An electrician sets a relay to the motor's current, 2.5 to 4 A, by turning this part with a screwdriver; it must then stay where it is put. Depths are from the housing's top face. The part sits in a round well 11.9 mm across and 2.7 mm deep, whose 1.2 mm floor has a 4.2 mm bore. A bowed spring washer, 4.3 x 9 mm and 1 mm high when free, lies on the floor and must be squeezed to about half that height. Below the floor, at depth 3.9, a cam begins; its seat is 3.4 mm across with a flat 1.2 mm from the axis, 3 mm deep, and must follow without play for life. Each ampere takes 136 degrees, read against a fixed pointer beside the well. Seen from above, turning clockwise raises the current, and at 3.5 A the pointer stands 22 degrees clockwise round the axis from the middle of the seat's flat. A lid closes 0.1 mm above the top face. Yearly need: 200,000.

Click stops would force the user onto steps, so friction holds the setting. The head is 11.6 mm across and 2.05 mm thick, with its top 0.1 mm below the housing's. That leaves 0.55 mm for the washer, which pushes the head up and so draws the cam against the floor's underside.

The stem is 4 mm where it turns in the 4.2 mm bore. Its shoulder ends level with the floor's underside, so the cam's seat sets the washer's squeeze. Below that the stem is 3.8 mm across, with a flat 1.4 mm from the axis, so it is 0.2 mm a side larger than the cam's seat. An ultrasonic weld melts the excess and leaves no play; the flat fixes the angle. A shear joint this small needs about that 0.2 mm: with only 0.03 mm a side, moulding tolerances could use up the excess and leave the cam loose. The flatted end is 2 mm long in the 3 mm seat, so that the melt has room below it; its 0.3 mm chamfer leads it into the seat.

I mould it in PA6 V0, which slides well and can be welded in a shear joint like this, in a two-part mould gated on the stem's hidden tip. A cross 1.3 mm wide and 1.2 mm deep takes the screwdriver. Seven ticks, 34 degrees apart, mark every 0.25 A. They are all alike, and by them alone nobody could tell 2.5 A from 4 A, so 2.5, 3, 3.5 and 4 are sunk beside their ticks, 1.3 mm high and 0.25 mm deep, in the 1.7 mm between the cross and the ticks. Their strokes are straight and 0.2 mm wide, and their heads point to the rim.

The part in CadQuery (millimetres):

```python
"""Dial, about its own axis, as it stands at 3.5 A. z points up; the housing's top face is at z = 96.3 (TOP)."""

import math

import cadquery as cq

PLAY = 0.1
TOP = 96.3
DIAL_D = 11.6
WELL_Z = 93.6
WELL_UNDER = 92.4
AMPS, SETTING, DEG_PER_AMP, POINTER = (2.5, 4), 3.5, 136, -22

# outlines of the figures' digits about their middles: 0.8 wide, 1.3 high, strokes of 0.2
TWO = [
    (-0.4, 0.65), (0.4, 0.65), (0.4, -0.1), (-0.2, -0.1), (-0.2, -0.45), (0.4, -0.45),
    (0.4, -0.65), (-0.4, -0.65), (-0.4, 0.1), (0.2, 0.1), (0.2, 0.45), (-0.4, 0.45),
]
THREE = [
    (-0.4, 0.65), (0.4, 0.65), (0.4, -0.65), (-0.4, -0.65), (-0.4, -0.45), (0.2, -0.45),
    (0.2, -0.1), (-0.4, -0.1), (-0.4, 0.1), (0.2, 0.1), (0.2, 0.45), (-0.4, 0.45),
]
FOUR = [
    (-0.4, 0.65), (-0.2, 0.65), (-0.2, 0.1), (0.2, 0.1), (0.2, 0.65),
    (0.4, 0.65), (0.4, -0.65), (0.2, -0.65), (0.2, -0.1), (-0.4, -0.1),
]
FIVE = [(-x, y) for x, y in TWO]
POINT = [(-0.1, -0.65), (0.1, -0.65), (0.1, -0.45), (-0.1, -0.45)]
DIGITS = {"2": TWO, "3": THREE, "4": FOUR, "5": FIVE, ".": POINT}


def d_shape(diameter, flat):
    radius = diameter / 2
    half = math.sqrt(radius**2 - flat**2)
    return (
        cq.Workplane("XY", origin=(0, 0, WELL_UNDER))
        .moveTo(flat, half)
        .threePointArc((-radius, 0), (flat, -half))
        .close()
    )


top, under = TOP - PLAY, WELL_Z + 0.55
face = cq.Workplane("XY", origin=(0, 0, top))

# 0.2 a side larger than the cam's seat for the shear joint, and 1 shorter to leave the melt room
shaft = d_shape(3.8, 1.4).extrude(-2).faces("<Z").edges().chamfer(0.3)
dial = (
    cq.Workplane("XY", origin=(0, 0, under))
    .circle(DIAL_D / 2)
    .extrude(top - under)
    .union(cq.Workplane("XY", origin=(0, 0, WELL_UNDER)).circle(2).extrude(under - WELL_UNDER))
    .union(shaft)
)

slot = face.rect(6, 1.3).extrude(-1.2, taper=5)
for angle in (45, 135):
    dial = dial.cut(slot.rotate((0, 0, 0), (0, 0, 1), angle))

# figures between the cross and their ticks, heads to the rim
for figure in ("2.5", "3", "3.5", "4"):
    angle = POINTER + DEG_PER_AMP * (float(figure) - SETTING)
    for n, digit in enumerate(figure):
        x = 0.7 * (n - (len(figure) - 1) / 2)
        outline = [(x + u, 3.9 + v) for u, v in DIGITS[digit]]
        sunk = face.polyline(outline).close().extrude(-0.25)
        dial = dial.cut(sunk.rotate((0, 0, 0), (0, 0, 1), angle - 90))

# a tick every 0.25 A
ticks = (
    face.polarArray(
        5.15,
        POINTER + DEG_PER_AMP * (AMPS[0] - SETTING),
        DEG_PER_AMP * (AMPS[1] - AMPS[0]),
        7,
    )
    .rect(0.7, 0.4)
    .extrude(-0.25)
)

result = dial.cut(ticks)
```
